A round floor robot needs a front bumper that feels a touch and moves 4 mm back. Worst blow: 3.5 kg at 0.29 m/s, 0.15 J. Datum: body centre, y forward, heights from the floor; angles from the x axis, both sides alike.

- Deck rim: radius 152.5, 72.3 to 75 high, a stop at full travel. A cover lies above it from 75, out to radius 162.
- Low stops: radius 167 at 13° and 56°, up to 28 high; in front, at x ±24 and y 165, from 21 to 28 high.
- Return springs: 8 outside, 7 inside, at x ±62, 19.5 high, ending at y 155.
- Carrier strips screw on from below at 13 high: 2.2 mm screws at radius 169, at 6°, 40° and 61°.
- Infrared window: 20.3 high at the flanks, narrowing to 17.9 in front, centred at 46, round the front from y 42.6.
- Switch levers: at (±95, 140.5), 60 to 63.5 high, facing 59°.
- Rear skirt: starts at y −13.

The front must clear 20 mm sills; two 45° skids under the nose, at x ±24, meet them first and lift it. Stay within radius 178. 200,000 a year.

Impact and looks both point to ABS, injection moulded as one half-round shell with a 2.2 mm wall. Its radius falls from 173.2 mm at the foot to 172.2 at the shoulder, which gives the mould its draft.

At the top a thin lip runs inward under the cover to radius 156.5. That is 4 mm from the deck's rim, so it lands there at full travel while the wall meets the low stops. Top and bottom then share the 0.15 J; the springs take little of it.

In front the lower edge rises at 45 degrees to 21.5 mm, above the sill. At the sides it stays at 13, where six bosses, webbed to the wall, take the strips' screws. Cross-shaped pegs 6 mm wide and 5 long hold the springs. Flat pads 12 mm wide press the switch levers, so they still work when the bumper has shifted sideways. The rear ends stop at y −1, 12 mm short of the skirt.

CAD program (build123d, mm):

```python
"""Bumper."""

import math
from build123d import *

WALL = 2
DRAFT, DEEP_DRAFT = 1, 0.6  # degrees: on walls to 20 deep, and on deeper ones
COVE = WALL / 2
LAND = 0.7
SMALL_BOSS = 4.6
SMALL_PILOT = 1.75
SHOULDER_Z = 73.5
RIM_Z = 76.5
SKIRT_WALL = 2.2
GROOVE_Z = 73.8
BUMPER_R, BUMPER_FOOT_R, BUMPER_Z, BUMPER_END_Y = 172.2, 173.2, 13, -1
BUMPER_LIP_R, BUMPER_LIP_Z = 156.5, 72  # the lip runs under the top panel, and meets the deck's rim at the end of the travel
BUMPER_TRAVEL = 4
WINDOW_X, WINDOW_Z, WINDOW_H, WINDOW_FROM_Y = 167.5, 46, 21, 25
WINDOW_TIP_Y = 42.6
WINDOW_TIP_R = 6
WINDOW_FULL_Y = 57
CUSHION_R = 175
ARCH_Y = 157.5
ARCH_Z = 21.5
STRIP_SCREW_R, STRIP_SCREW_ANGLES = 169, (6, 40, 61)
RETURN_X = 62
RETURN_Z = 19.5
RETURN_Y1 = 155
RETURN_D = 8
NOSE = (0, -BUMPER_TRAVEL)  # the front of the chassis is concentric with the bumper when that is pushed in
STAND_R = 160.1
SWITCH_T = 6.4
SWITCH_REST = 12.7
BUMP_SWITCH_ANGLES, BUMP_SWITCH_Z, CAM_W, CAM_OFFSET = (59, 121), 58.5, 12, 7


def polar(r, angle, at=(0, 0)):
    return at[0] + r * math.cos(math.radians(angle)), at[1] + r * math.sin(math.radians(angle))


STRIP_SCREWS = [polar(STRIP_SCREW_R, a) for a in STRIP_SCREW_ANGLES]
SIDES = (1, -1)
ALONG_X = Plane.YZ  # sketches in (y, z), raised along +x
ALONG_Y = Plane((0, 0, 0), x_dir=(0, 0, 1), z_dir=(0, 1, 0))  # sketches in (z, x), raised along +y


def disc(d, at=(0, 0)):
    return Face(Wire.make_circle(d / 2, Plane((*at, 0))))


def discs(d, places):
    return Sketch([disc(d, at) for at in places])


def outline(points, r=0):
    """A closed outline; an entry of four numbers is an arc through the first two to the last two. r rounds every corner."""
    edges = []
    for last, point in zip([points[-1], *points], points):
        edges.append(Edge.make_three_point_arc(last[-2:], point[:2], point[2:]) if len(point) == 4 else Edge.make_line(last[-2:], point))
    face = Face(Wire(edges))
    face = face if face.normal_at().Z > 0 else Face(face.wrapped.Complemented())
    return rounded(face, r) if r else face


def rounded(sketch, r):
    face = sketch.face()
    return face.fillet_2d(r, face.vertices())


def rect(x0, x1, y0, y1, r=0):
    return outline([(x0, y0), (x1, y0), (x1, y1), (x0, y1)], r)


def tile(w, h, at=(0, 0), r=0, turn=0):
    """A rectangle about its centre."""
    return rect(-w / 2, w / 2, -h / 2, h / 2, r).moved(Location((*at, 0), turn))


def oval(a, ra, b, rb=None):
    """The outline of a belt round two circles."""
    rb = ra if rb is None else rb
    way = math.degrees(math.atan2(b[1] - a[1], b[0] - a[0]))
    spread = math.degrees(math.acos((ra - rb) / math.dist(a, b)))
    return outline([polar(rb, way - spread, b), (*polar(rb, way, b), *polar(rb, way + spread, b)), polar(ra, way + spread, a), (*polar(ra, way + 180, a), *polar(ra, way - spread, a))])


def combined(*sketches, less=(), within=None):
    with BuildSketch() as sketch:
        for one in sketches:
            add(one)
        for one in less:
            add(one, mode=Mode.SUBTRACT)
        if within:
            add(within, mode=Mode.INTERSECT)
    return sketch.sketch


def raised(sketch, z0, z1, draft=None, on=Plane.XY):
    """The sketch extruded from z0 to z1, its walls leaning in toward z1. Walls to 3 deep need no draft."""
    depth = abs(z1 - z0)
    draft = (0 if depth <= 3.01 else DRAFT if depth <= 20 else DEEP_DRAFT) if draft is None else draft
    solids = []
    for face in sketch.faces():
        solid = Solid.extrude(face.moved(Location((0, 0, z0))), (0, 0, z1 - z0))
        if draft:
            walls = [f for f in solid.faces() if abs(f.normal_at().Z) < 0.5]
            solid = solid.draft(walls, Plane((0, 0, z0), z_dir=(0, 0, z1 - z0)), draft)
        solids.append(solid.moved(on.location))
    return solids[0] if len(solids) == 1 else Part(solids)


def pad(sketch, z0, z1, draft=None, on=Plane.XY):
    add(raised(sketch, z0, z1, draft, on))


def pocket(sketch, z0, z1, draft=None, on=Plane.XY):
    add(raised(sketch, z0, z1, draft, on), mode=Mode.SUBTRACT)


def spun(profile, arc=360, start=0):
    """A profile of (radius, z) revolved about z."""
    return Solid.revolve(outline(profile).moved(Plane.XZ.location), arc, Axis.Z).moved(Location((0, 0, 0), start))


def mirrored(places):
    return [(s * x, y) for s in SIDES for x, y in places]


def bumper_r(z):
    return BUMPER_FOOT_R + (BUMPER_R - BUMPER_FOOT_R) * (z - BUMPER_Z) / (SHOULDER_Z - BUMPER_Z)


def bumper_shell(out, into, z0=BUMPER_Z, z1=SHOULDER_Z):
    """What lies between two depths under the bumper's face."""
    return spun([(max(bumper_r(z0) - into, 0), z0), (bumper_r(z0) - out, z0), (bumper_r(z1) - out, z1), (max(bumper_r(z1) - into, 0), z1)], start=-90)


def window_prism(by=0):
    """The infrared window seen from the front, narrowing forward."""
    x, z0, z1 = WINDOW_X - LAND + by, WINDOW_Z - WINDOW_H / 2 - by, WINDOW_Z + WINDOW_H / 2 + by
    front = outline([(z0, x - 3.5), (WINDOW_Z, x, z1, x - 3.5), (z1, 3.5 - x), (WINDOW_Z, -x, z0, 3.5 - x)], 3)
    return raised(front, WINDOW_FROM_Y, CUSHION_R, DEEP_DRAFT, ALONG_Y)


def window_ends(out=CUSHION_R):
    """The opening's round ends are cut square to the flanks, and leave the wall a land there."""
    half = WINDOW_H / 2 - LAND
    end = combined(oval((WINDOW_TIP_Y + WINDOW_TIP_R, WINDOW_Z), WINDOW_TIP_R, (WINDOW_FULL_Y, WINDOW_Z), half), tile(2 * half, 2 * half, (WINDOW_FULL_Y + half, WINDOW_Z)))
    return [raised(end, side * (WINDOW_X - 12), side * out, 0, ALONG_X) for side in SIDES]


inner = lambda z: bumper_r(z) - SKIRT_WALL
with BuildPart() as bumper:
    add(spun([(inner(BUMPER_Z), BUMPER_Z), (BUMPER_FOOT_R, BUMPER_Z), (BUMPER_R, SHOULDER_Z), (BUMPER_R - 1.6, RIM_Z), (BUMPER_R - 3, RIM_Z), (167.3, 74.6, 164.5, GROOVE_Z),
              (BUMPER_LIP_R, GROOVE_Z), (BUMPER_LIP_R, BUMPER_LIP_Z + 0.3), (inner(BUMPER_LIP_Z), BUMPER_LIP_Z)], 200, -10))
    fillet(bumper.edges().filter_by_position(Axis.Z, BUMPER_LIP_Z - 0.01, BUMPER_LIP_Z + 0.01), COVE)  # under the lip
    pocket(rect(-200, 200, -60, BUMPER_END_Y), BUMPER_Z, RIM_Z, 0)
    add([window_prism(), *window_ends()], mode=Mode.SUBTRACT)
    add([raised(oval(at, SMALL_BOSS / 2, (1.02 * at[0], 1.02 * at[1])), RETURN_Z, BUMPER_Z, DEEP_DRAFT) for at in mirrored(STRIP_SCREWS)])  # bosses, webbed to the wall
    pocket(discs(SMALL_PILOT, mirrored(STRIP_SCREWS)), BUMPER_Z, RETURN_Z, DEEP_DRAFT)
    for side in SIDES:  # seats and pegs of the return springs
        at = (RETURN_Z, side * RETURN_X)
        pad(combined(tile(RETURN_D + 1, 1.8, at), tile(1.8, RETURN_D + 1, at)), RETURN_Y1 + 6.2, RETURN_Y1, on=ALONG_Y)
        pad(combined(tile(RETURN_D - 2, 1.5, at), tile(1.5, RETURN_D - 2, at)), RETURN_Y1, RETURN_Y1 - 5, 2, ALONG_Y)
    add(bumper_shell(-5, 0, z1=RETURN_Z + RETURN_D), mode=Mode.SUBTRACT)
    pocket(outline([(ARCH_Y - 1, BUMPER_Z - 1), (200, BUMPER_Z - 1), (200, ARCH_Z), (ARCH_Y + ARCH_Z - BUMPER_Z, ARCH_Z)]), -100, 100, 0, ALONG_X)
    angle = BUMP_SWITCH_ANGLES[0]  # flat pads work the switches' levers wherever the bumper has floated to
    ends = [polar(CAM_OFFSET + s * CAM_W / 2, angle - 90, polar(STAND_R + SWITCH_REST, angle, NOSE)) for s in SIDES]
    cams = Sketch([outline([(s * x, y) for x, y in (*ends, *[(x, y + 6) for x, y in ends[::-1]])]) for s in SIDES])
    pad(combined(cams, within=disc(2 * BUMPER_R - SKIRT_WALL)), BUMP_SWITCH_Z + 0.4, BUMP_SWITCH_Z + SWITCH_T - 0.4, 0)

result = bumper.part
```
